One long wall is missing from the oil tank of a demolition robot. The tank's floor and two ends are a folded trough of 3 mm mild steel, open at both sides. Inside, the ends are 589 mm apart and the bends between floor and ends have a 6 mm radius. The lid's underside lies 437 mm above the floor's inner face. An upright baffle, 220 mm high, meets this wall 317 mm from the front end. Oil may stand 420 mm deep, at up to 80 °C, and the robot shakes hard. Outside, the wall faces a fixed panel only 10 mm away, so nothing may project there and nobody can reach it later. Each of the 120 robots built a year takes one.

With 10 mm of space outside and no access, this wall should have nothing that can leak or need attention. It is therefore a plain plate without holes, 589 × 437 mm, set inside the trough's edge and welded all round.

I take 3 mm S235, the same as the trough, so both sides of the seam heat alike. Oil 420 mm deep presses with 3.6 kPa at the floor, about 1.8 kPa on average. As a simply supported panel the sheet would bulge less than 1 mm, and the baffle's weld holds it further. Ribs aren't needed.

The two lower corners are rounded 6.5 mm, half a millimetre more than the trough's bends. With square corners the plate would stand on the bends and leave a gap along the floor. The cut is flat and needs no folding.

CAD program (build123d, mm):

```python
"""Tank side. x runs from the tank's front to its rear, y up, and z = 0 is the outside.

The front end's inner face lies at x = -257, and the floor's inner face at y = 3.
"""

import math
from typing import NamedTuple
from build123d import *

class Eye(NamedTuple):
    """A round end of a plate: the outline runs round this circle."""
    x: float
    y: float
    r: float


BEND_R = {2: 3, 3: 6, 4: 8, 5: 10, 6: 14, 8: 18, 10: 24, 12: 36}  # inside radius for each thickness
TANK_Y = (-260, 335)
TANK_H = 440
TANK_T = 3


def polar(r, angle, about=(0, 0)):
    return (about[0] + r * math.cos(math.radians(angle)), about[1] + r * math.sin(math.radians(angle)))


def heading(a, b):
    return math.degrees(math.atan2(b[1] - a[1], b[0] - a[0]))


def run(points, closed=True):
    """Lines and arcs, anticlockwise, through corners (x, y), rounded corners (x, y, radius) and Eyes."""
    reach = [p.r if isinstance(p, Eye) else 0 for p in points]
    count, lines = len(points), []
    for k in range(count if closed else count - 1):
        a, b, ra, rb = points[k], points[(k + 1) % count], reach[k], reach[(k + 1) % count]
        way = heading(a, b) - math.degrees(math.asin((rb - ra) / math.dist(a[:2], b[:2])))
        lines.append([polar(ra, way - 90, a), polar(rb, way - 90, b), way])
    arcs = {}
    for k in range(0 if closed else 1, len(lines)):
        p, before, after = points[k], lines[k - 1], lines[k]
        turn = (after[2] - before[2]) % 360
        if reach[k]:
            arcs[k] = polar(p.r, before[2] - 90 + turn / 2, p)
        elif len(p) > 2 and p[2]:
            turn -= 360 * (turn > 180)
            side, back = math.copysign(90, turn), p[2] * math.tan(math.radians(abs(turn) / 2))
            before[1], after[0] = polar(-back, before[2], p), polar(back, after[2], p)
            arcs[k] = polar(p[2], before[2] - side + turn / 2, polar(p[2], before[2] + side, before[1]))
    edges = []
    for k, (a, b, _) in enumerate(lines):
        if k in arcs:
            edges.append(Edge.make_three_point_arc(lines[k - 1][1], arcs[k], a))
        if math.dist(a, b) > 1e-6:
            edges.append(Edge.make_line(a, b))
    return Wire(edges)


def shape(points):
    """The face inside an outline."""
    face = Face(run(points))
    return face if face.normal_at().Z > 0 else -face


def plate(outline, thickness, holes=(), windows=()):
    """A flat plate from z = 0 up; holes: (diameter, centres); windows: outlines."""
    with BuildPart() as part:
        with BuildSketch():
            if isinstance(outline, list):
                add(shape(outline))
            else:
                Circle(outline / 2)
            for d, centres in holes:
                with Locations(*centres):
                    Circle(d / 2, mode=Mode.SUBTRACT)
            for window in windows:
                add(shape(window), mode=Mode.SUBTRACT)
        extrude(amount=thickness)
    return part.part


ends = TANK_Y
height = TANK_H
thickness = TANK_T
holes = ()

front, rear, r = ends[0] + thickness, ends[1] - thickness, BEND_R[thickness] + 0.5

result = plate([(front, thickness, r), (rear, thickness, r), (rear, height), (front, height)], thickness, holes)
```
